- The link between shoulder and elbow drives of a 10 kg robot arm, 800 a year.
- Two ports face each other, 428 mm apart on one axis, their clocking notches (3.05 mm wide) on the same side.
- Shoulder port: 148 mm outside, bore 133 mm, 21 mm deep, 132 mm over the last 4.5 mm for an O-ring; twenty radial M6 × 14 countersunk screws 9 mm in, heads on a 144.2 mm circle.
- Elbow port: 111 mm outside, bore 101 mm, 19 mm deep, 100 mm over the last 4.5 mm; twenty M4 × 10 screws 6.2 mm in, heads on a 108.4 mm circle.
- Peak moment 459 N m at the shoulder, 204 N m at the elbow. Sag moves the tool.
- A cable harness passes inside, with slack folded 50 mm wide.
- The forearm swings past: stay within 80 mm of the axis.
- The shop's lathe takes 300 mm of length. Dust and splashes.

With its spigots the arm is 468 mm long. From solid bar that would be about 22 kg of aluminium, so it is cast in A356 round a sand core. It is too long for the lathe: it is milled lying, and both spigots are ground on one axis.

The outside flows from 148 mm through a 106 mm waist to 111 mm, flush with both ports. The wall is 8 mm, for stiffness; only next to the spigots does it thin, to about 6.7 mm at the shoulder, where the tube is widest, and to just over 7 mm at the elbow. At the waist I = π/4 × (53⁴ − 45⁴) = 3.0 × 10⁶ mm⁴, so even the full 459 N m would stress it by only 8 MPa. The 90 mm bore there holds the folded harness.

The spigots are 132.92 and 100.95 mm, so close that the screws spend their preload on friction. Inside they are cored to 104 and 80 mm. This keeps the radial threads blind, with 1.95 mm and 1.35 mm behind the drill's point, and no water passes the O-rings at the tips. A pin seat near each face sets the angle.

CAD program (CadQuery, mm):

```python
"""Upper arm."""

from math import cos, hypot, radians, sin, tan
import cadquery as cq

UPPER_ARM = 607
SEAM = 0.5  # gap between a port and the link that it carries
MILLED_FIT = 0.05  # radial play in a milled bore
LEAD = 0.5  # lead-in chamfer
PITCH = {2: 0.4, 2.5: 0.45, 3: 0.5, 4: 0.7, 5: 0.8, 6: 1, 12: 1}
DRILL_POINT = 140


class Port:
    """A bored neck that takes a spigot. A ring of countersunk radial screws holds it, and a rubber band hides them."""

    def __init__(self, radius, skin, bore, depth, screw, length, count, row, play=0.025):
        self.radius = radius  # over the band
        self.skin = skin  # depth of the neck under the band
        self.bore = bore  # radius
        self.depth = depth
        self.screw = screw
        self.length = length
        self.count = count
        self.row = row  # distance of the screws from the end of the neck
        self.play = play  # of the spigot, on the radius: so little that the screws spend their preload on friction, not on closing the neck

    neck = property(lambda p: p.radius - p.skin)
    spigot = property(lambda p: p.bore - p.play)
    land = property(lambda p: p.bore - SEAL_STEP)  # the O-ring seals in this narrower end of the bore, and passes the screw holes untouched
    land_z = property(lambda p: SEAL_LAND - p.depth)
    tip = property(lambda p: p.land - MILLED_FIT)  # the spigot's end, which carries the O-ring
    tip_z = property(lambda p: p.land_z + 0.3)
    screw_z = property(lambda p: -p.row)
    screw_r = property(lambda p: p.neck - 0.1 - p.screw / 20)  # the head lies just under the neck's crown
    angles = property(lambda p: [360 / p.count * (k + 0.5) for k in range(p.count)])


SHOULDER_PORT = Port(radius=74, skin=1.5, bore=66.5, depth=21, screw=6, length=14, count=20, row=9, play=0.04)  # its screws go into the cast arm
ARM_PORT = Port(radius=55.5, skin=1, bore=50.5, depth=19, screw=4, length=10, count=20, row=6.2)
PIN_LENGTH = 6
PIN_Z = -3
PIN_PROUD, PIN_SEAT = 2, 2.98  # its seat is reamed under size
GROOVE_WIDTH = 2
GROOVE_DEPTH = 1.2
GROOVE_LAND = 1.5
SEAL_STEP, SEAL_LAND, SEAL_LEAD = 0.5, 4.5, 30  # its land in the bore, and the angle that leads it in
SEAL_RAMP = SEAL_STEP / tan(radians(SEAL_LEAD))

SHOULDER_PORT_END, ELBOW_PORT_END = 99, 80
UPPER_ARM_SPAN = UPPER_ARM - SHOULDER_PORT_END - ELBOW_PORT_END
UPPER_ARM_ROWS = [(50, 67), (100, 62.5), (150, 58.5), (200, 55.5), (260, 53.5), (320, 53), (380, 54)]
UPPER_ARM_WALL = 8
SPIGOT_FLOOR = 2.4  # between a radial hole and the cored bore, for the drill's point and the core's tolerance


def polar(r, angle):
    return r * cos(radians(angle)), r * sin(radians(angle))


def radial(r, angles, z):
    """Places on a circle; their z points outward."""
    return [cq.Location(cq.Plane((*polar(r, a), z), (0, 0, 1), (*polar(1, a), 0))) for a in angles]


def chamfered(corners):
    """An outline (r, z); a third number is the chamfer of that corner."""
    points = []
    for k, (r, z, *size) in enumerate(corners):
        if not size:
            points.append((r, z))
            continue
        for other in (corners[k - 1], corners[(k + 1) % len(corners)]):
            share = size[0] / hypot(other[0] - r, other[1] - z)
            points.append((r + (other[0] - r) * share, z + (other[1] - z) * share))
    return points


def turned(points):
    return cq.Workplane("XZ").polyline(points).close().revolve(360, (0, 0, 0), (0, 1, 0))


def drill_tip(d, angle=DRILL_POINT):
    return d / 2 / tan(radians(angle / 2))


def drilled_depth(d, depth):
    return depth + 1.6 * PITCH[d]


def tapped_hole(d, depth):
    """A blind thread below z = 0, with the drilled end beyond it."""
    core, end = (d - PITCH[d]) / 2, drilled_depth(d, depth)
    return turned([(0, 0.5), (d / 2, 0.5), (d / 2, -depth), (core, -depth), (core, -end), (0, -end - drill_tip(2 * core))])


def pin_hole(d, depth):
    """A reamed blind hole below z = 0."""
    core = round(d) / 2 - 0.1
    return turned([(0, 0.5), (d / 2, 0.5), (d / 2, -depth), (core, -depth), (core, -depth - 0.6), (0, -depth - 0.6 - drill_tip(2 * core))])


def spigot_outline(port):
    """A spigot's outside, from its tip up past the O-ring's groove."""
    low, floor = GROOVE_LAND - port.depth, port.land - GROOVE_DEPTH
    return [(port.tip, -port.depth, LEAD), (port.tip, low), (floor, low), (floor, low + GROOVE_WIDTH), (port.tip, low + GROOVE_WIDTH),
            (port.tip, port.tip_z), (port.spigot, port.tip_z + SEAL_RAMP)]


def spigot_thread(port):
    """Depth of the radial threads below the spigot's face."""
    return round(port.spigot - port.screw_r + port.length + 1.6 * PITCH[port.screw], 1)


def spigot_holes(port):
    """Radial threads and the pin's seat."""
    thread = tapped_hole(port.screw, spigot_thread(port)).val()
    seat = pin_hole(PIN_SEAT, PIN_LENGTH - PIN_PROUD).val()
    return [thread.moved(place) for place in radial(port.spigot, port.angles, port.screw_z)] + [
        seat.moved(radial(port.spigot, [0], PIN_Z)[0])]


def spigot_bore(port):
    """Leaves the radial threads blind, so that none passes the O-ring by."""
    return round(port.spigot - drilled_depth(port.screw, spigot_thread(port)) - SPIGOT_FLOOR)


def arm_solid(lower, upper, inset=0, margin=SEAM):
    """The flare, or the room in it, closed at each end through corners that are given in that end's port."""
    curve = [(SHOULDER_PORT.radius - inset - margin / 10 * bool(inset), margin), *((r - inset, z) for z, r in UPPER_ARM_ROWS),
             (ARM_PORT.radius - inset, UPPER_ARM_SPAN - margin)]
    lower = chamfered([(0, lower[0][1]), *lower, curve[0]])[:-1]
    upper = chamfered([(0, upper[0][1]), *upper, (curve[-1][0], margin)])[:-1]
    return (
        cq.Workplane("XZ")
        .spline(curve)
        .polyline([*((r, UPPER_ARM_SPAN - z) for r, z in reversed(upper)), *lower], includeCurrent=True)
        .close()
        .revolve(360, (0, 0, 0), (0, 1, 0))
    )


def arm_room(past=1):
    return arm_solid(*([(spigot_bore(port), -port.depth - past), (spigot_bore(port), 4)] for _, port in ENDS), inset=UPPER_ARM_WALL, margin=22)


# A flared tube along z with a spigot at each end; z = 0 is the face of the lower port.
ENDS = [
    (cq.Location(), SHOULDER_PORT),
    (cq.Location((0, 0, UPPER_ARM_SPAN), (1, 0, 0), 180), ARM_PORT),
]

part = arm_solid(*([*spigot_outline(port), (port.spigot, SEAM)] for _, port in ENDS)).cut(arm_room())
for end, port in ENDS:
    part = part.cut(cq.Compound.makeCompound([hole.moved(end) for hole in spigot_holes(port)]))

result = part
```
